The oil pump of a milling head has no motor; a gear on its shaft is to take the drive from a wheel in the gear train. Positions along the axis are from the cutter's middle plane.

- Wheel: 60 teeth, module 6, case-hardened, teeth from -175 to -85, up to 197 rpm, both ways.
- Pump: 16 cm³ a turn. It should give about 10 l/min at the wheel's full speed. Even 10 bar would ask only 16e-6 x 1e6 / 2π = 2.5 N m.
- Pump shaft: 24 across with an 8 mm key, standing out of the pump's body from -78 to -118.
- Room: the head's flat cover lies 68 from the pump's axis. The pump's place along the cover is chosen to suit the gear.
- It runs whenever the cutter does, in oil, two shifts a day.
- Six a year.

The wheel turns slowly, so the pinion must be small to speed the pump up. With 18 teeth the pump makes 197 x 60 / 18 = 657 rpm, and 657 x 16 cm³ = 10.5 l/min. Fewer than 17 teeth would be undercut by the hob. The tip circle is 120 and clears the cover by 8 mm.

The load is next to nothing: 2.5 N m / 0.054 m = 46 N on a tooth. Teeth 24 wide are ample. They sit from -112 to -88, near the pump's bearing and wholly within the wheel's width.

The hub is 50 across and 36 long, and ends 4 mm from the pump's body. It is pressed on the shaft and keyed, since the drive reverses.

A soft pinion would wear against a hardened wheel that it meets all day, so this one is 16MnCr5 too: turned, broached, hobbed, case-hardened and ground.

CAD program (build123d, mm):

```python
"""Pump pinion."""

import math
from build123d import *

def row(first, last, count):
    return [first + (last - first) * k / (count - 1) for k in range(count)]


def both(half):
    return (-half, half)


CUT = Mode.SUBTRACT
SIDES = (-1, 1)
EAST = (1, 0, 0)
NORTH = (0, 1, 0)
UP = (0, 0, 1)
KEYWAY = {24: (8, 4, 3.3), 32: (10, 5, 3.3), 35: (10, 5, 3.3), 42: (12, 5, 3.3), 55: (16, 6, 4.3), 80: (22, 9, 5.4), 100: (28, 10, 6.4)}  # DIN 6885: width, depth in shaft, in hub
SPLINE_MODULE = 2
KEY_CORNER = 0.76
LEAD_IN, SHOULDER_R = 1, 1  # on turned edges; in the corners of hardened pieces
PRESSURE_ANGLE = math.radians(20)
HOB_TIP = 0.2
STAGES = ((5, 20, 66), (6, 21, 60), (8, 19, 25))  # module and teeth; the last stage runs through an idler of 25
OIL_PUMP_TEETH = 18
PUMP_SHAFT_D = 24
PUMP_PINION_HUB = (-118, -82)
PUMP_PINION_FACE = (-112, -88)


def outline(corners):
    """A face through the corners (u, v), or (u, v, radius) where they are rounded."""
    points, ends = [Vector(*corner[:2]) for corner in corners], []
    for k, corner in enumerate(corners):
        here, radius = points[k], corner[2] if len(corner) > 2 else 0
        back, ahead = (points[k - 1] - here).normalized(), (points[(k + 1) % len(points)] - here).normalized()
        half = math.radians(back.get_angle(ahead)) / 2
        reach = radius / math.tan(half)
        ends.append((here + back * reach, here + (back + ahead).normalized() * (radius / math.sin(half) - radius) if radius else None, here + ahead * reach))
    edges = []
    for k, (start, middle, end) in enumerate(ends):
        if (start - ends[k - 1][2]).length > 1e-6:
            edges.append(Edge.make_line(ends[k - 1][2], start))
        if middle is not None:
            edges.append(Edge.make_three_point_arc(start, middle, end))
    return Face(Wire(edges))


def oblong(us, vs, radius=0):
    return [(us[0], vs[0], radius), (us[1], vs[0], radius), (us[1], vs[1], radius), (us[0], vs[1], radius)]


def prism(axis, section, span, mode=Mode.ADD):
    """Extrudes a section along "x" (drawn in y, z), "y" (x, z) or "z" (x, y) over the span."""
    low, high = sorted(span)
    plane, way = {"x": (Plane.YZ.offset(low), EAST), "y": (Plane.XZ.offset(-low), NORTH), "z": (Plane.XY.offset(low), UP)}[axis]
    add(Solid.extrude(plane * (outline(section) if isinstance(section, list) else section), Vector(way) * (high - low)), mode=mode)


def turned(profile, mode=Mode.ADD):
    """Revolves a profile (radius, z) about z."""
    add(Solid.revolve(Plane.XZ * outline(profile), 360, Axis.Z), mode=mode)


def stepped(start, *steps, hole=0):
    """A shaft or sleeve along z from start, in steps (diameter, z of its end)."""
    profile = [(hole / 2, start)]
    for d, end in steps:
        profile += [(d / 2, profile[-1][1]), (d / 2, end)]
    turned([*profile, (hole / 2, profile[-1][1])])


def turned_edges(piece, inner):
    """The full circles about z: the corners at its shoulders, or its outer edges."""
    return [edge for edge in piece.edges().filter_by(GeomType.CIRCLE) if edge.is_closed and edge.arc_center.cross(Vector(UP)).length < 1e-6 and edge.is_interior == inner]


def lead_ins(piece):
    chamfer(turned_edges(piece, False), LEAD_IN)


def hub_keyway(d, span):
    """Toward +y, DIN 6885."""
    prism("z", oblong(both(KEYWAY[d][0] / 2), (0, d / 2 + KEYWAY[d][2]), KEY_CORNER), span, CUT)


def spline_d(splines):
    """The hub's bore and the shaft's outside."""
    return SPLINE_MODULE * (splines - 1), SPLINE_MODULE * (splines + 2)


def hub_splines(splines):
    return gear_section(SPLINE_MODULE, splines, 0, 1.2)


def flank_angle(r, pitch, teeth, backlash):
    """Half the angle that an involute tooth takes up at that radius."""
    roll = math.acos(min(pitch * math.cos(PRESSURE_ANGLE) / r, 1))
    return math.pi / teeth / 2 - backlash / pitch / 2 + math.tan(PRESSURE_ANGLE) - PRESSURE_ANGLE - math.tan(roll) + roll


def gear_section(module, teeth, backlash, addendum=1, dedendum=1.25, fine=False):
    """Involute teeth with the root that a hob's rounded tip leaves, the first on +x. On fine teeth, root and flank are an arc each."""
    pitch, step, angle, nose = module * teeth / 2, 2 * math.pi / teeth, PRESSURE_ANGLE, HOB_TIP * module
    tip, deep = pitch + addendum * module, dedendum * module - nose
    corner = step * pitch / 4 + backlash / 2 - deep * math.tan(angle) - nose / math.cos(angle)

    def on_root(slope):
        rolled = deep / math.tan(slope)
        along, out = rolled + nose * math.cos(slope), pitch - deep - nose * math.sin(slope)
        return math.hypot(along, out), step / 2 - math.atan2(along, out) + (rolled - corner) / pitch

    def point(r, turn):
        return Vector(r * math.cos(turn), r * math.sin(turn))

    def flank(through, way):
        return [Edge.make_three_point_arc(*[through[k] for k in arc[::way]]) for arc in ((0, 3, 5), (5, 9, 13))[::way]] if fine else [Edge.make_spline(through[::way])]

    side, edges = [on_root(angle + (math.pi / 2 - angle) * share ** 2) for share in row(1, 0, 7)[:-1]], []
    side += [(r, flank_angle(r, pitch, teeth, backlash)) for r in row(side[-1][0], tip, 9)[1:]]
    root, foot = side[0]
    for here in row(0, 2 * math.pi - step, teeth):
        rising, falling = ([point(r, here + way * half) for r, half in side] for way in SIDES)
        edges += [*flank(rising, 1), Edge.make_three_point_arc(rising[-1], point(tip, here), falling[-1]), *flank(falling, -1),
                  Edge.make_three_point_arc(falling[0], point(root, here + step / 2), point(root, here + step - foot))]
    return Face(Wire(edges))


def spur_teeth(module, teeth, span, hub):
    """A toothed rim round a hub or shaft, from that diameter outward."""
    prism("z", Face(gear_section(module, teeth, 0.03 * module).outer_wire(), [Wire.make_circle(hub / 2)]), span)


module = STAGES[1][0]
teeth = OIL_PUMP_TEETH
face = PUMP_PINION_FACE
hub = PUMP_PINION_HUB
d = PUMP_SHAFT_D
splines = 0

d = spline_d(splines)[0] if splines else d
boss = d + (29 if splines else 26)
with BuildPart() as gear:
    stepped(hub[0], (boss, hub[1]), hole=0 if splines else d)
    lead_ins(gear)
    spur_teeth(module, teeth, face, boss - 13)
    fillet([edge for edge in gear.edges().filter_by(GeomType.CIRCLE).filter_by_position(Axis.Z, *face) if edge.is_closed and abs(edge.radius - boss / 2) < 1e-6], SHOULDER_R)
    if splines:
        prism("z", (hub_splines(splines) + Face(Wire.make_circle(d / 2))).face(), hub, CUT)
    else:
        hub_keyway(d, hub)

result = gear.part
```
